- Covers the sawn end of an aluminium rail on a school robot, so that nobody scratches a hand, and keeps sliding nuts in the rail.
- Datum: the rail's end face (y = 0) and the deck it lies on (z = 0).
- Rail: 20 mm wide, 10 mm high, with a central slot 6.2 mm wide whose floor is 1.2 mm above the deck.
- Fixing point: an M3 hole in the 1.5 mm deck at y = 7. An M3 × 10 cap screw comes from below; its nut (5.5 mm across flats, 2.4 mm high) must be held while the screw turns.
- The deck ends at y = 13.
- Knocks from hands and furniture; no working load.
- 8,000 a year, indoors.

The cap continues the rail's 20 × 10 mm outline and slopes down to a blunt tip, 9 mm wide and 3.5 mm high, so knocks glance off. At 12 mm long it stays on the deck. Moulded ABS suits the shape and the number.

One screw alone would let it swivel. A tongue, 5.7 mm wide and 2 mm high, reaches 2.5 mm into the rail's slot and keeps it square.

The nut sits on a 1.8 mm floor in a notch open at the top and towards the tip. The notch's foot is 5.75 mm wide, which stops the nut from turning. Because it opens towards the tip, it draws with the mould, which parts at the rail's end. Only the flat underside and the screw's hole need a slide.

Pockets from both ends thin most of the thick places. Nearly 4 mm of ABS remains under the slope on each side of the notch, where the face may sink slightly; a fine texture on the slope hides that.

The brief's 10 mm screw would end 8.5 mm above the deck, nearly 2 mm proud of the slope there, and could scratch the hand that the cap should protect. I therefore ask the lead engineer to change it to an M3 × 6, and the cap is drawn for that: the screw ends 4.5 mm above the deck, 0.3 mm past the nut and more than 1 mm below the slope. On a 2.2 mm floor the nut's top would lie 0.1 mm beyond the screw's end, hence the 1.8 mm. The cap must not be fitted with the longer screw. The model below lacks the slope's texture.

CAD program (CadQuery, mm):

```python
"""Rail end cap. The rail's end lies on y = 0. It is drawn from its mould along y."""

import math
import cadquery as cq

M3_HOLE = 3.4
RAIL_W = 20
RAIL_H = 10
RAIL_R = 1.2
RAIL_SLOT = 6.2
RAIL_FLOOR = 1.2
END_L, END_COLLAR, END_TIP_W, END_TIP_H = 12, 2, 9, 3.5
END_NOSE_R, END_RIDGE_R = 2.5, 0.6
END_BOLT, END_FLOOR, END_NOTCH = 7, 1.8, 6.5  # on this floor an M3 x 6 screw reaches through the nut and ends below the slope
END_POCKET = [(5, 2), (8.9, 2), (8.9, 6.8)]
END_CORING = [([(0.6, 5), (3.2, 5), (3.2, 8.4), (0.6, 8.4)], 2.2), ([(4.4, 3), (8, 7.4), (4.4, 7.4)], 3.8)]  # outlines and depths, from the rail's side
NUT_AF, NUT_H = 5.5, 2.4
DRAFT = 1
SLOPE = math.tan(math.radians(DRAFT))


def both_sides(half):
    """A closed outline from its +x half."""
    return half + [(-x, y) for x, y in reversed(half)]


def rail_outline(less):
    """The rail's rounded outline, standing on z = 0 and drawn in by the draft."""
    w, h = RAIL_W - 2 * less, RAIL_H - less
    return cq.Sketch().push([(0, h / 2)]).rect(w, h).reset().vertices().fillet(RAIL_R)


def rounded(corners, radius):
    """A polygon with rounded corners."""
    return cq.Sketch().polygon(corners + corners[:1]).vertices().fillet(radius)


lean = SLOPE * END_L
cap = (
    cq.Workplane("XZ")
    .placeSketch(rail_outline(0), rail_outline(lean).moved(cq.Location((0, 0, -END_L))))
    .loft(ruled=True)
)

flare = (RAIL_W - END_TIP_W) / 2 / (END_L - END_COLLAR)
slope = cq.Plane((0, END_L, END_TIP_H), (1, 0, 0), (0, RAIL_H - END_TIP_H, END_L - END_COLLAR))
nose = (
    cq.Workplane("XY")
    .polyline(both_sides([(RAIL_W / 2 + flare * (END_COLLAR + 3), -3), (END_TIP_W / 2, END_L)]))
    .close()
    .extrude(2 * RAIL_H)
    .edges("|Z and >Y")
    .fillet(END_NOSE_R)
    .cut(cq.Workplane(slope).rect(4 * RAIL_W, 4 * RAIL_W).extrude(2 * RAIL_H))
    .faces(">Z")
    .edges("not <Y")
    .fillet(END_RIDGE_R)
)
cap = cap.intersect(nose)

for width, floor in ((NUT_AF + 0.25, END_FLOOR), (END_NOTCH, END_FLOOR + NUT_H / 2)):  # the notch's narrow foot keeps the nut from turning
    origin = (0, END_BOLT, floor)
    sides = (
        cq.Workplane("XY", origin=origin)
        .polyline(both_sides([(width / 2 - lean, -END_L), (width / 2 + lean, END_L)]))
        .close()
        .extrude(RAIL_H)
    )
    notch = (
        cq.Workplane("XY", origin=origin)
        .circle(END_NOTCH / 2 + 0.1)
        .extrude(RAIL_H)
        .union(cq.Workplane("XY", origin=origin).center(0, END_L / 2).rect(2 * width, END_L).extrude(RAIL_H))
        .intersect(sides)
    )
    cap = cap.cut(notch)
cap = cap.cut(cq.Workplane("XY", origin=(0, END_BOLT, 0)).circle(M3_HOLE / 2).extrude(END_FLOOR))

pockets = (
    cq.Workplane("XZ", origin=(0, END_L, 0))
    .placeSketch(rounded(END_POCKET, 0.6))
    .extrude(END_L - END_COLLAR, taper=DRAFT)
)
cap = cap.cut(pockets).cut(pockets.mirror("YZ"))
for corners, depth in END_CORING:
    coring = cq.Workplane("XZ").placeSketch(rounded(corners, 0.5)).extrude(-depth, taper=DRAFT)
    cap = cap.cut(coring).cut(coring.mirror("YZ"))

# tongue in the rail's slot
tongue = (
    cq.Workplane("XZ")
    .center(0, RAIL_FLOOR + 0.3 + 2 / 2)
    .rect(RAIL_SLOT - 0.5, 2)
    .extrude(2.5, taper=3)
)
result = cap.union(tongue)
```
